All four fingers of a prosthetic hand turn together on this part. Positions are measured from its middle, the same on both sides.
- Drive: a gear sector 10 mm wide with a 15 mm bore, at the middle. It grips through a tolerance ring, 8 mm wide, that needs a 13.5 mm seat and slips at 9 N m.
- Two ball bearings, 8 x 16 x 5 mm, inner faces at 17 mm.
- Four steel finger cores, 3 mm thick, centred at 10 and 30 mm. They must not turn on it and must all point the same way.
- The outer fingers are secured by 2 mm pins across the axis at 34 mm.
- Room ends at 36.8 mm.
- Worst case: one outer finger takes the full 9 N m.
- The gear and inner fingers go on before the bearings.
- 200 a year.

Parts go on from both ends, so the diameters step down outward: a 14.95 mm land for the gear, an 11 mm collar, a hexagon of 8.5 mm for each inner finger, an 8 mm bearing journal and a hexagon of 6 mm for each outer one. The larger hexagon passes over the journal.

Hexagons carry torque without keys and line the fingers up. The weakest section is the 6 mm one: 9 N m on a torsion modulus of 41 mm3 is 220 MPa of shear. That calls for quenched and tempered 42CrMo4, nickel plated against damp.

The land has a groove of 13.5 mm diameter and 8.2 mm width, which keeps the tolerance ring in place. The pin holes lie at 34 mm, outboard of the cores, so they do not weaken the part that carries torque.

The shaft is 73 mm long. Each end is turned and then milled with its two hexagons.

CAD program (build123d, mm):

```python
"""Finger shaft. The finger cores are pressed on its hexagons. The sector grips it only through the clutch ring, which slips at 9 N m, or 130 N on the fingertips:
the hand can be prised open without power, and gives way in a fall. Pressing the fingers back onto the thumb, with the drive closed, sets it again."""

from build123d import *

FINGER_PITCH = 20
SECTOR_W = 10
CLUTCH = (13.5, 15, 8)  # tolerance ring: groove, bore, width
BEARING_688 = (8, 16, 5, 10.6)
CASE_HALF = 17
SHAFT_HEX = 8.5
END_HEX = 6
SHAFT_END = 36.5
SHAFT_COLLAR_D = 11
CROSS_PIN_D, CROSS_PIN_Y, CROSS_PIN_ANGLE = 2, 34, 60
CORE_T = 3
Y = Vector(0, 1, 0)
INDEX_Y, MIDDLE_Y, RING_Y, LITTLE_Y = (FINGER_PITCH * k for k in (1.5, 0.5, -0.5, -1.5))


def rod(d, start, way, length):
    return Solid.make_cylinder(d / 2, length, Plane(start, z_dir=way))


def turned(profile):
    """The solid of revolution about Z of a profile of radius, Z."""
    with BuildPart() as body:
        with BuildSketch(Plane.XZ):
            Polygon(*profile, align=None)
        revolve(axis=Axis.Z)
    return body.part


def groove(root, z0, z1):
    return turned(((root / 2, z0), (root / 2 + 3, z0), (root / 2 + 3, z1), (root / 2, z1)))


def hexagon(flats, turn=0):
    with BuildSketch() as section:
        RegularPolygon(flats / 2, 6, major_radius=False, rotation=turn)
    return section.sketch


SHAFT_SHOULDER, JOURNAL_END, END_D, HEX_D = CASE_HALF - 0.05, INDEX_Y - CORE_T / 2, 7.2, 10
COLLAR_END, LAND_END, LAND_R, CLUTCH_GROOVE = MIDDLE_Y - CORE_T / 2, SECTOR_W / 2, CLUTCH[1] / 2 - 0.025, (CLUTCH[0], -CLUTCH[2] / 2 - 0.1, CLUTCH[2] / 2 + 0.1)
SHAFT_PROFILE = ((END_D / 2 - 0.4, SHAFT_END), (END_D / 2, SHAFT_END - 0.4), (END_D / 2, JOURNAL_END),
                 (BEARING_688[0] / 2, JOURNAL_END - 0.7), (BEARING_688[0] / 2, SHAFT_SHOULDER), (HEX_D / 2 - 0.3, SHAFT_SHOULDER), (HEX_D / 2, SHAFT_SHOULDER - 0.3),
                 (HEX_D / 2, COLLAR_END), (SHAFT_COLLAR_D / 2, COLLAR_END), (SHAFT_COLLAR_D / 2, LAND_END), (LAND_R - 0.3, LAND_END), (LAND_R, LAND_END - 0.3))

with BuildPart() as shaft:
    add(turned(((0, SHAFT_END), *SHAFT_PROFILE, (LAND_R, 0), (0, 0))))
    for flats, start in ((SHAFT_HEX, COLLAR_END), (END_HEX, JOURNAL_END)):
        with BuildSketch(Plane.XY.offset(start)):
            Circle(HEX_D)
            add(hexagon(flats), mode=Mode.SUBTRACT)
        extrude(amount=SHAFT_END, mode=Mode.SUBTRACT)
    add(Rot(0, 0, CROSS_PIN_ANGLE) * rod(CROSS_PIN_D, (0, -5, CROSS_PIN_Y), Y, 10), mode=Mode.SUBTRACT)
    mirror(about=Plane.XY)
    add(groove(*CLUTCH_GROOVE), mode=Mode.SUBTRACT)

result = shaft.part
```
